The fin of a model aircraft turns as a whole to steer, and lifts off for transport. Its pivot needs a socket on the tail. Heights are from the top face of the tail's plastic boss.

- The boss is 11 mm across. Its hole is 7.3 mm at the top, narrowing to 7.0 mm at 13.5 mm deep.
- The fin's steel pin is 3.98 mm in diameter and reaches from the fin's sole, 11.5 mm up, to 4.5 mm below the face.
- The fin turns 20° each way. Side load is about 14 N, acting 80 mm above the sole.
- Two sprung hooks on the fin, one on each side, must hold it down at any angle. They reach in to 4.15 mm from the axis, between 5.3 and 8.1 mm high, and swing out 1.4 mm to release.
- Used outdoors.
- 3,000 a year.

The hooks travel round the socket as the fin steers, so what they catch must be round. That makes it a turned part: a 10 mm head over an 8 mm neck. The hooks lie 0.85 mm under the head at every angle, and the fin has 0.4 mm of play in height: 0.2 mm under the head and 0.2 mm over it.

The bore is reamed to 4.03 mm, so the pin turns with 0.05 mm of play over nearly 16 mm of length. It runs right through, and is finished in the same chucking as the outside, so both are concentric.

Below, a 10 mm collar rests on the boss and a 7 mm shank fills the hole to its full 13.5 mm depth, where it is glued. The worst bending is at the collar: 14 x 91.5 / 30 mm³ = 43 N/mm², low for 6061-T6. Anodising protects it outdoors. The edges of head and shank are chamfered.

CAD program (build123d, mm):

```python
"""Fin socket. Its shoulder is z = 0."""

import math
from build123d import *

def slope(degrees):
    return math.tan(math.radians(degrees))


SEAM = 68  # the lower end of the boss's hole; this, FIN_Z (the fin's sole) and FIN_SOCKET_SEAT (the boss's top face) are heights on the whole aircraft
FIN_Z = 93
FIN_SOCKET_SHANK = 7
FIN_SOCKET_SEAT = 81.5
FIN_SOCKET_HEAD = (10, 3)
FIN_SOCKET_NECK = 8
FIN_SOCKET_COLLAR = 2
FIN_SOCKET_BORE = 4.03


def peg(at, along, d, length, draft=0):
    """A round pin or hole from at; with draft it narrows as it goes."""
    plane = Plane(at, z_dir=along)
    return Solid.make_cone(d / 2, d / 2 - length * slope(draft), length, plane) if draft else Solid.make_cylinder(d / 2, length, plane)


UP = (0, 0, 1)

head_d, head_high = FIN_SOCKET_HEAD
top, bottom = FIN_Z - 0.2 - FIN_SOCKET_SEAT, SEAM - FIN_SOCKET_SEAT
with BuildPart() as socket:
    with BuildSketch(Plane.XZ):
        Polygon((0, bottom), (FIN_SOCKET_SHANK / 2 - 0.3, bottom), (FIN_SOCKET_SHANK / 2, bottom + 0.3), (FIN_SOCKET_SHANK / 2, 0), (head_d / 2, 0), (head_d / 2, FIN_SOCKET_COLLAR),
                (FIN_SOCKET_NECK / 2, FIN_SOCKET_COLLAR), (FIN_SOCKET_NECK / 2, top - head_high), (head_d / 2, top - head_high), (head_d / 2, top - 0.5), (head_d / 2 - 0.5, top), (0, top), align=None)
    revolve(axis=Axis.Z)
    add(peg((0, 0, bottom), UP, FIN_SOCKET_BORE, top - bottom), mode=Mode.SUBTRACT)

result = socket.part
```
